Across the top of a lobby robot's frame, one part must join the two shoulder blocks and carry the neck. In mm from the neck's axis, x to the left and y to the back: the blocks' tops are level and span x ±100 to ±144, each with M5 threads at x ±122, y ±21 and a 4 mm dowel at ±108. The neck housing stands on top, with M4 threads at (±25, ±24) and dowels at x ±26.5. Its lower bearing, 42 outside, must be kept from dropping out by the rim of its outer ring, while a 33.6 mm spacer turns inside it. A 28 mm motor hangs down through at (0, 40). Underneath, an angle reader needs M3 threads at (±9, -35). A visitor may push the head sideways with 100 N, 290 above this part. Yearly need: 300.

It is a bridge, a bearing retainer and a locating plate in one, and all of that fits in a flat piece of 4 mm aluminium. The bridge is 288 x 56 mm, with a wider middle of 76 x 80 mm under the housing. The push makes 29 N m, or 145 N at each block, and bends the bridge to about 66 MPa.

The 38.5 mm centre hole overlaps the bearing's outer ring by 1.75 mm all round and clears the turning spacer. A half-round notch at the back edge, 30 mm across, lets the motor through.

Each pair of dowels gets one round hole of 4.03 mm on the left, and on the right a slot that points at it, so that small errors in distance can't jam the plate. Laser cutting is too coarse for these, so holes and slots are cut afterwards in one set-up. The reader's M3 threads have eight turns in 4 mm.

The model, in OpenSCAD:

```openscad
// Neck plate. Bridges the shoulder blocks, and retains the neck's bearings.
// Of the blocks' dowels and of the housing's, the left has a round hole and the right a slot.

$fn = 96;
eps = 0.01;

SIDES = [1, -1];  // left, right
LEAD_IN = 0.3;
// a plate goes on a pair of dowels with one round hole, and one slot that points at it
DOWEL_SLIP = 4.03;
DOWEL_SLOT = [6, 4.05];
READER_THREAD = 3;
CLEAR_M4 = 4.5;
CLEAR_M5 = 5.5;
// the plate is drawn with the neck's axis at x = y = 0
TOP_T = 4;
TOP_HALF = 144;
BLOCK = [60, 56, 44];
BLOCK_X = 100;
BLOCK_SCREWS = 42;
B6806 = [30, 42, 7];
INNER_DOWEL = 8;
NECK_HALF = 32;
NECK_GRID = [50, 48];
NECK_DOWEL_X = 26.5;
MODULE = 1;
GEAR_TEETH = 60;
PINION_TEETH = 20;
GEAR_APART = MODULE * (GEAR_TEETH + PINION_TEETH) / 2;
TURN_MOTOR_D = 28;
CORNER_R = 4;

// The four corners of a rectangle of holes.
function grid(dx, dy) = [for (j = [-1, 1], i = [-1, 1]) [i * dx / 2, j * dy / 2]];

// Points on the left and their twins on the right.
function both(points) = [for (p = points, s = SIDES) [s * p[0], p[1]]];

BLOCK_FEET = both([for (s = SIDES) [BLOCK_X + BLOCK[2] / 2, s * BLOCK_SCREWS / 2]]);
NECK_SCREWS = grid(NECK_GRID[0], NECK_GRID[1]);
READER_SCREWS = both([[9, -35]]);
DOWELS_X = [NECK_DOWEL_X, BLOCK_X + INNER_DOWEL];
NECK_PLATE_PINS = [for (x = DOWELS_X) [x, 0]];
NECK_PLATE_SLOTS = [for (x = DOWELS_X) [-x, 0]];

// Round holes in the sketch being drawn.
module circles(points, d) {
    for (p = points) translate(p) circle(d = d);
}

module dowel_slots(points) {
    for (p = points) translate(p)
        hull()
            for (s = SIDES)
                translate([s * (DOWEL_SLOT[0] - DOWEL_SLOT[1]) / 2, 0])
                    circle(d = DOWEL_SLOT[1]);
}

module outline() {
    // rounds the inner corners, then the outer ones
    offset(r = CORNER_R) offset(delta = -CORNER_R)
        offset(r = -CORNER_R) offset(delta = CORNER_R)
            union() {
                square([2 * TOP_HALF, BLOCK[1]], center = true);
                square([2 * NECK_HALF + 12, 2 * GEAR_APART], center = true);
            }
}

module plate() {
    difference() {
        linear_extrude(TOP_T)
            difference() {
                outline();
                circles([[0, 0]], B6806[1] - 3.5);
                circles([[0, GEAR_APART]], TURN_MOTOR_D + 2);
                circles(NECK_SCREWS, CLEAR_M4);
                circles(BLOCK_FEET, CLEAR_M5);
                dowel_slots(NECK_PLATE_SLOTS);
                circles(READER_SCREWS, READER_THREAD);
                circles(NECK_PLATE_PINS, DOWEL_SLIP);
            }

        // lead-ins of the round dowel holes
        for (p = NECK_PLATE_PINS)
            translate([p[0], p[1], TOP_T - LEAD_IN])
                cylinder(h = LEAD_IN + eps, r1 = DOWEL_SLIP / 2, r2 = DOWEL_SLIP / 2 + LEAD_IN + eps);
    }
}

plate();
```
